We need a hood on the back of a robot's cabinet, where the leads from the controller and the air hose plug in. Take the centre of the panel's 120 mm cable hole as datum, x across and y up. The panel has M5 threads at (±68, ±136). The cabinet's edge is 110 mm away on one side, and the hood may stand out 110 mm.

It carries two heavy-duty sockets (cut-out 112 × 35, M4 screws on 130 × 32, flange 140 × 43, 22 deep behind the face) and an M16 air coupling with a 24 mm nut. Inside goes a battery board of 100 × 44, on four standoffs for 4.2 mm holes, 90 × 34 apart. Separate flat cheeks close the two sides, 176 mm apart, and end 1 mm short of the panel. Expect dust and the tug of plugs. 200 a year.

The hood must hold three connectors, leave room for their leads to bend, and keep dust out. One folded strip of 2 mm DC01 does the first two without a tool of its own: lip, slope, face, slope, lip. The cheeks are welded to its sides.

Dust sets the height of the lips. With lips flat on the panel, a slit of 1 mm stays open under each cheek for about 240 mm, and the lips have no room for a gasket. So the lips stand 1 mm off the panel, flush with the cheeks, and one gasket closes the whole rim: closed-cell foam tape, 10 mm wide and 2 mm thick, stuck to the panel under the cheeks and, inside the screws, under the lips. At each screw an M5 washer, 1 mm thick, lies between lip and panel. It stops the squeeze at half the foam's thickness and takes the tug of the plugs. The cheeks' welds run without a break, fill the notch beside each lip's bend and are ground flush there, since the foam doesn't reach to its top.

The face stands 85 mm off the panel. The sockets reach 22 mm in, which leaves 63 mm for the leads to turn toward the cable hole. The sockets sit at y 22 and −48, so their flanges are 27 mm apart. The air coupling fits above them at (−60, 61).

Each slope runs in by 39.5 mm from lip to face. The lower one has the four 4.2 mm holes for the battery board, which thus takes no space on the face. The lips are drilled 6.6 mm for the M5 screws, to allow for folding errors. The strip's outer edges are broken by 0.3 mm, since hands work here.

CAD program (CadQuery, mm):

```python
"""Connector hood. The origin is the centre of the cable hole, on the panel's outer face. X points up (the brief's y), Z across (the brief's x), and Y out from the panel."""

import math
import cadquery as cq


def corners(x, y, centre=(0, 0)):
    return [(centre[0] + a * x, centre[1] + b * y) for a, b in ((1, 1), (-1, 1), (-1, -1), (1, -1))]


CLEAR = {3: 3.4, 4: 4.5, 5: 5.5, 6: 6.6, 8: 9, 10: 11, 12: 13.5, 16: 17.5}
SHEET_BREAK = 0.3


def drill(face, points, diameter, depth):
    return face.pushPoints(points).circle(diameter / 2).extrude(-depth)


SHEET = 2
HOOD_W = 176
HOOD_DEPTH = 85
HOOD_BASE = 120
HOOD_FACE = 80
HOOD_LIP = 26
HOOD_GAP = 1  # from the panel to lips and cheeks, for a foam gasket of 2; a washer at each screw keeps it
HOOD_ROOT = HOOD_BASE - HOOD_GAP * (HOOD_BASE - HOOD_FACE) / (HOOD_DEPTH - SHEET)  # where a slope meets its lip at that height
HOOD_FIXING = corners(68, HOOD_BASE + 16)
SOCKETS = [(0, 22), (0, -48)]
SOCKET_BODY = (111, 34)
SOCKET_SCREWS = corners(65, 16)
AIR_INLET = (-60, 61)
BOARD_SCREWS = corners(45, 17)
HOOD_FOOT = cq.Plane(origin=(0, 0, 0), xDir=(0, 0, 1), normal=(0, 1, 0))
HOOD_LOWER_SLOPE = cq.Plane(
    origin=(-(HOOD_BASE + HOOD_FACE) / 2, HOOD_DEPTH / 2, 0),
    xDir=(0, 0, 1),
    normal=(-(HOOD_DEPTH - SHEET), HOOD_BASE - HOOD_FACE, 0),
)

# Section of the folded sheet, with sharp bends
bend = math.atan2(HOOD_DEPTH - SHEET, HOOD_BASE - HOOD_FACE)
mitre = SHEET / 2 * math.tan(bend / 2)
outside = [
    (HOOD_BASE + HOOD_LIP, HOOD_GAP + SHEET),
    (HOOD_ROOT + mitre, HOOD_GAP + SHEET),
    (HOOD_FACE + mitre, HOOD_DEPTH),
]
inside = [
    (HOOD_FACE - mitre, HOOD_DEPTH - SHEET),
    (HOOD_ROOT - mitre, HOOD_GAP),
    (HOOD_BASE + HOOD_LIP, HOOD_GAP),
]
section = outside + [(-x, y) for x, y in outside[::-1]] + [(-x, y) for x, y in inside[::-1]] + inside

hood = cq.Workplane("XY", origin=(0, 0, -HOOD_W / 2)).polyline(section).close().extrude(HOOD_W)

# Bends, with an inside radius of one thickness
hood = (
    hood.edges("|Z")
    .filter(lambda e: abs(e.Center().x) < HOOD_BASE + HOOD_LIP / 2 and HOOD_GAP + 1 < e.Center().y < HOOD_DEPTH - 1)
    .fillet(SHEET)
)
hood = (
    hood.edges("|Z")
    .filter(lambda e: abs(e.Center().x) < HOOD_BASE + HOOD_LIP / 2 and not HOOD_GAP + 1 < e.Center().y < HOOD_DEPTH - 1)
    .fillet(2 * SHEET)
)

# Breaks the sheet's cut edges on both sides
hood = hood.faces("<Z or >Z or <X or >X").edges("not |Y").chamfer(SHEET_BREAK)

# Sockets and air inlet
face = cq.Workplane(HOOD_FOOT).workplane(offset=HOOD_DEPTH)
windows = (
    face.pushPoints(SOCKETS)
    .rect(SOCKET_BODY[0] + 1, SOCKET_BODY[1] + 1)
    .extrude(-SHEET)
    .edges("|Y")
    .fillet(3)
)
hood = hood.cut(windows)
hood = hood.cut(drill(face, [p for at in SOCKETS for p in corners(65, 16, at)], CLEAR[4], SHEET))
hood = hood.cut(drill(face, [AIR_INLET], 16.5, SHEET))

# Board screws in the lower slope, fixing screws in the lips
slope = cq.Workplane(HOOD_LOWER_SLOPE).workplane(offset=SHEET / 2)
hood = hood.cut(drill(slope, BOARD_SCREWS, 4.2, SHEET))
lips = cq.Workplane(HOOD_FOOT).workplane(offset=HOOD_GAP + SHEET)
hood = hood.cut(drill(lips, HOOD_FIXING, CLEAR[6], SHEET))

result = hood
```
